This is the deck of a welded steel pedestal, on which a robot's cast base is bolted and located. From the deck's centre, with y toward the front, the base has round feet, 66 mm across, at (±280, −440), (±290, −350) and (±225, 400) mm, each held by an M24 bolt that reaches 36 mm below the foot, and two 20 mm pins at (305, −398) and (228, 340) that reach 28 mm below it; the feet must stand on one level although the pedestal is welded, and no pin may fall through. Below, the deck is welded to 12 mm walls that form a box of 952 by 1,202 mm outside; the robot tips it with up to 54 kN m, and 300 pedestals are built a year.

Thread depth sets the thickness. In 40 mm of S235 the M24 threads run through 38 mm and use the bolts' full 36 mm, so no nuts have to be held inside a closed box. Strength follows easily: 54 kN m over three bolts a side, 530 mm apart on average, is 34 kN a bolt, and the plate bends at about 37 MPa between the side walls.

The blank is flame-cut to 960 by 1,210 mm, which overhangs the walls by 4 mm all round as a land for the weld. A 400 mm hole in the middle takes out 39 kg.

Welding warps the deck, so the seats come last. After stress relief, six spots of 76 mm are milled 2 mm deep to one level, then tapped. The pin holes are reamed in the same state, blind, with about 4 mm of steel left below the drill's point. Six 9 mm holes on a 470 mm circle hold the plate during machining.

CAD program (OpenSCAD, mm):

```openscad
// Top plate.

$fn = 96;

EDGE = 0.5;  // chamfer of turned edges and of large plates
PEDESTAL_W = 960;
PEDESTAL_L = 1210;
TOP_T = 40;
CORNER_R = 4;
SPOT_D = 76;  // seats for the feet, milled to one level after welding
SPOT_DEPTH = 2;
FEET = [for (side = [-1, 1], p = [[280, -440], [290, -350], [225, 400]]) [side * p[0], p[1]]];
FOOT_BOLT_D = 24;  // M24, threaded through
FOOT_DOWELS = [[305, -398], [228, 340]];
FOOT_DOWEL_D = 20;
FOOT_DOWEL_IN = 28;
OPENING_D = 400;
JIG_D = 9;
JIG_CIRCLE_D = 470;
JIG_COUNT = 6;
eps = 0.01;

module outline(inset = 0) {
    offset(r = CORNER_R - inset)
        square([PEDESTAL_W - 2 * CORNER_R, PEDESTAL_L - 2 * CORNER_R], center = true);
}

// A plate whose rim is ground to a chamfer on both faces
module blank() {
    hull() {
        linear_extrude(TOP_T) outline(EDGE);
        translate([0, 0, EDGE]) linear_extrude(TOP_T - 2 * EDGE) outline();
    }
}

module through(d) {
    translate([0, 0, -1]) cylinder(d = d, h = TOP_T + 2);
}

// A blind hole down from z = 0, with the drill's 118 degree point
module drill(d, depth) {
    rotate_extrude()
        polygon([[0, eps], [0, -depth - d / 2 / tan(59)], [d / 2, -depth], [d / 2, eps]]);
}

difference() {
    blank();

    // opening
    through(OPENING_D, $fn = 360);

    for (p = FEET) translate(p) {
        translate([0, 0, TOP_T - SPOT_DEPTH]) cylinder(d = SPOT_D, h = SPOT_DEPTH + 1);
        through(FOOT_BOLT_D);
    }

    // for clamping, under the base
    for (k = [0 : JIG_COUNT - 1])
        rotate([0, 0, 360 * k / JIG_COUNT]) translate([JIG_CIRCLE_D / 2, 0]) through(JIG_D);

    // blind, so that no pin drops into the pedestal
    for (p = FOOT_DOWELS)
        translate([p[0], p[1], TOP_T]) drill(FOOT_DOWEL_D, FOOT_DOWEL_IN + SPOT_DEPTH);
}
```
